- Passes the last movement of a cleaver's lid down to a latch, and returns by itself.
- Datum: top of the aluminium deck, z 0, in mm.
- Guide bore: 2.5 diameter, z 0 to −2.5. Below that, a 3.8 bore opens downward.
- Latch pin: 2.5 diameter, top at z −3.2 and up to 0.65 off centre. It must be pushed down 1.3.
- A screw tip in the lid meets the pin at z 6 and slides about 0.1 sideways as it presses.
- Return spring: 2.9 inside, standing on the deck. It pushes up on a DIN 6799 clip, size 1.5 and 0.4 thick, whose underside is at z 3.5.
- Load: about 2 N, 40,000 times or more, unlubricated.
- 20,000 a year.

The pin needs a head below, so that the spring cannot lift it out, and a groove above for the clip. Both are round, so it is turned in one piece from 3.2 mm bar of stainless 420, then hardened against wear at its ends.

- Length is 9.2 mm, from the latch at −3.2 to the screw at 6.
- The 2.4 mm shank has 0.1 mm clearance in its bore.
- The head is 3.2 mm wide, passes into the 3.8 mm bore and still covers the centre of a latch that stands 0.65 mm off. Its 0.7 mm height fills the space between the bore's step and the latch.
- The groove is 0.45 mm wide for the 0.4 mm clip, with a 1.5 mm floor.
- The top edge has a 1 mm radius, so the sliding screw tip meets no sharp corner.

The model, in CadQuery:

```python
"""Release pin, upright. Its z 0 is the underside of the head, 3.2 mm below the top of the deck.

PIN_TOP, PIN_SEAT, CLIP_Z and LATCH_TOP are heights in the cleaver, where the top of the deck is at 24.5.
"""

import cadquery as cq

PIN_TOP = 30.5
PIN_D = 2.4
PIN_SEAT, PIN_HEAD_D, PIN_HEAD_H, CLIP_Z, CLIP_T, GROOVE_D = 22, 3.2, 0.7, 28, 0.4, 1.5
LATCH_TOP = PIN_SEAT - PIN_HEAD_H

PIN_L = PIN_TOP - LATCH_TOP

r, groove = PIN_D / 2, CLIP_Z - LATCH_TOP
pin = (
    cq.Workplane("XZ")
    .moveTo(0, 0)
    .lineTo(PIN_HEAD_D / 2, 0)
    .lineTo(PIN_HEAD_D / 2, PIN_HEAD_H)
    .lineTo(r, PIN_HEAD_H)
    .lineTo(r, groove - 0.05)
    .lineTo(GROOVE_D / 2, groove - 0.05)
    .lineTo(GROOVE_D / 2, groove + CLIP_T)
    .lineTo(r, groove + CLIP_T)
    .lineTo(r, PIN_L - 1)
    .tangentArcPoint((r - 1, PIN_L), relative=False)
    .lineTo(0, PIN_L)
    .close()
    .revolve(360, (0, 0, 0), (0, 1, 0))
)

result = pin
```
